Load racks for a transport robot have a rectangular top frame on four legs. This is the frame's long member; 300 are needed a year.

The legs are 35 mm square, stand under the frame's corners, and are 1,235 mm apart, centre to centre. Two cross bars of the same height meet the member from inside, 412 mm from each leg's centre. If all the goods stand in the middle of the rack, each cross bar brings 2.2 kN; if they stand off centre, one brings 3.3 kN and the other 1.5 kN. A robot drives in underneath with 23 mm to spare, and the cross bars sag 6 mm themselves, so sag matters as much as strength.

The end members and the legs are of the same section, and a brace of it ties the two legs on each side, 325 mm below this member, centre to centre. The corners should be closed, without caps or sharp open ends, since people load the rack by hand. The rack is welded, then coated.

Off-centre goods are the worst case: 3.3 and 1.5 kN give 1,110 N m at the heavier cross bar. I use square tube, 35 x 35 x 2.5 mm, in S355. With a modulus of about 3,170 mm³ it would see 350 MPa if the corners were free hinges. That is just under the yield point of 355 and leaves no reserve, so the member relies on its welded corners. Rigidly clamped ends would take 740 and 580 N m; the braced legs are stiff enough to take about 590 and 540. That leaves 1,110 - (2 x 590 + 540) / 3 = 540 N m at the heavier cross bar, so the highest moment is the 590 N m at a corner: about 185 MPa, a factor of 1.9. For this the mitres and the legs' tops must be welded all round, and the rack needs a load test. A 2 mm wall would come to roughly 420 MPa with free corners.

With centred goods the member sags about 11 mm at the cross bars, if the corners are taken as free hinges. With the bars' own 6 mm that uses some 17 of the 23 mm. Off-centre goods take more: about 12 mm at the heavier cross bar, and up to 6 x 3.3 / 2.2 = 9 mm in that bar itself, so 21 mm in all. It is a narrow margin, which the welded corners improve; a higher tube would make the whole rack taller and heavier.

Both ends are sawn at 45°, so that side and end members close each other's ends and no caps are needed. The tube measures 1,270 mm along its outer face and 1,200 mm along its inner one, and each mitre lies over a leg.

Saw cuts are the only work. The cross bars are welded to the plain inner face, without holes or notches to weaken it.

CAD program (CadQuery, mm):

```python
"""Rack side rail."""

import cadquery as cq

RACK_L = 1270
TUBE = 35
TUBE_T = 2.5
TUBE_R = 3
RACK_LEG_Y = (RACK_L - TUBE) / 2


def box_section(width, depth, wall, r):
    inner = cq.Sketch().rect(width - 2 * wall, depth - 2 * wall).vertices().fillet(max(r - wall, 0.5))
    return cq.Sketch().rect(width, depth).vertices().fillet(r).reset().face(inner, mode="s")


def rack_tube(length, mitred=False):
    """35 x 35 x 2.5 tube along x; a mitred one has its long side at -y."""
    tube = (
        cq.Workplane("YZ")
        .placeSketch(box_section(TUBE, TUBE, TUBE_T, TUBE_R))
        .extrude(length / 2 + TUBE * mitred, both=True)
    )
    if mitred:
        long, short = length / 2 + TUBE, length / 2 - TUBE
        mitre = (
            cq.Workplane("XY")
            .polyline([(-long, -TUBE), (long, -TUBE), (short, TUBE), (-short, TUBE)])
            .close()
            .extrude(TUBE, both=True)
        )
        tube = tube.intersect(mitre)
    return tube


result = rack_tube(2 * RACK_LEG_Y, True)
```
